- Half of a fixed vane ring between two spinning blade rows in a turbomolecular pump. It turns the gas into the next row down.
- Datum: the face of the ring it lies on. The ring above stands 0.4 mm over that face. Both have a 70 mm bore, and the upper one shuts the rim in with a 75 mm recess. A spring clamps the stack with 250 N.
- Rotor: one piece, already in place. Its neck is 43.6 mm, its blades reach 69 mm. The row below ends 0.6 mm under the datum; the row above starts 2.4 mm over it.
- The rotor turns clockwise from above at 90,000 rpm. Its blades slope down counterclockwise at 20°.
- Knocks move it 0.4 mm up, 0.3 down and 0.15 sideways.
- High vacuum, baked at 100 °C; no oil or coating that gives off gas.
- 48,000 halves a year.

A whole ring cannot pass 69 mm blades to reach a 43.6 mm neck, so the stator is split and each half slides in from the side.

At 48,000 a year a progressive die pays. The half is one piece of 0.4 mm sheet with 22 vanes. Each vane is cut free on three sides and bent up 23° along a flat spoke 1 mm wide. The ring is parted along the middle of a spoke, so the spokes at the half's two ends are only 0.5 mm wide, and the one that carries the first vane narrows to 0.3 mm at the ends of its bend. The die must therefore bend the vanes before it cuts the parting edge. The vanes rise counterclockwise, against the slope of the rotor's blades. 5052-H32 takes the bend, whose inside radius is only the sheet's own thickness.

The vanes rise 1.7 mm above the datum. That leaves 0.7 mm to the row above, and 0.4 when a knock drops the rotor. The half also passes easily through the 3 mm between rows.

The 44.6 mm bore clears the neck by 0.5 mm. The rim is 74.8 mm outside, so it drops into the 75 mm recess and is clamped beyond the 70 mm bore.

CAD program (CadQuery, mm):

```python
"""Fine stator half."""

import cadquery as cq
from math import cos, radians, tan

STACK_D = 78
SHEET = 0.4
SPOKE = 1
SLIT = 0.4
VANE_BEND_R = 0.4
VANE_K = 0.38
VANE_TIP = 34.2
STATOR_RIM = 1.7
FINE = dict(root=24, vanes=44, angle=23)
NEST_D = 75


def vane_corners(stage, slit=0.0):
    """One vane in the flat, from its hinge round to its hinge; with slit, the far side of the cut round it."""
    step, hinge = radians(360 / stage["vanes"]), (SPOKE - slit) / 2
    inner, outer = stage["root"] - slit, VANE_TIP + slit
    return [(inner, hinge), *[(x, x * tan(step) - (SPOKE / 2 + SLIT - slit) / cos(step)) for x in (inner, outer)], (outer, hinge)]


def vane_opening(stage):
    """The vane's window and the slit round it, less the tongue that carries the hinge."""
    vane = vane_corners(stage)
    return vane_corners(stage, SLIT) + [(VANE_TIP, (SPOKE - SLIT) / 2), vane[3], vane[0], (stage["root"], (SPOKE - SLIT) / 2)]


def vane_allowance(stage):
    return radians(stage["angle"]) * (VANE_BEND_R + VANE_K * SHEET)


def stator_plan(stage):
    return (
        cq.Workplane("XY")
        .circle(NEST_D / 2 - 0.1)
        .circle(stage["root"] - STATOR_RIM)
        .extrude(SHEET)
        .intersect(cq.Workplane("XY").box(STACK_D, STACK_D, SHEET, centered=(True, False, False)))
    )


stage = FINE

corners, half = vane_corners(stage), stage["vanes"] // 2
hinge_z = SHEET + VANE_BEND_R

leaf = (
    cq.Workplane("XY")
    .polyline([corners[0], *[(x, y - vane_allowance(stage)) for x, y in corners[1:3]], corners[3]])
    .close()
    .extrude(SHEET)
    .rotate((0, SPOKE / 2, hinge_z), (1, SPOKE / 2, hinge_z), stage["angle"])
)
bend = (
    cq.Workplane("XZ", origin=(0, SPOKE / 2, 0))
    .moveTo(stage["root"], 0)
    .rect(VANE_TIP - stage["root"], SHEET, centered=False)
    .revolve(stage["angle"], (0, hinge_z), (1, hinge_z))
)
vane = leaf.union(bend)
opening = cq.Workplane("XY").polyline(vane_opening(stage)).close().extrude(SHEET)

spokes = cq.Workplane("XY").polarArray(0, 0, 360 / stage["vanes"], half, fill=False)
result = (
    stator_plan(stage)
    .cut(spokes.eachpoint(lambda loc: opening.val().moved(loc)))
    .union(spokes.eachpoint(lambda loc: vane.val().moved(loc)))
)
```
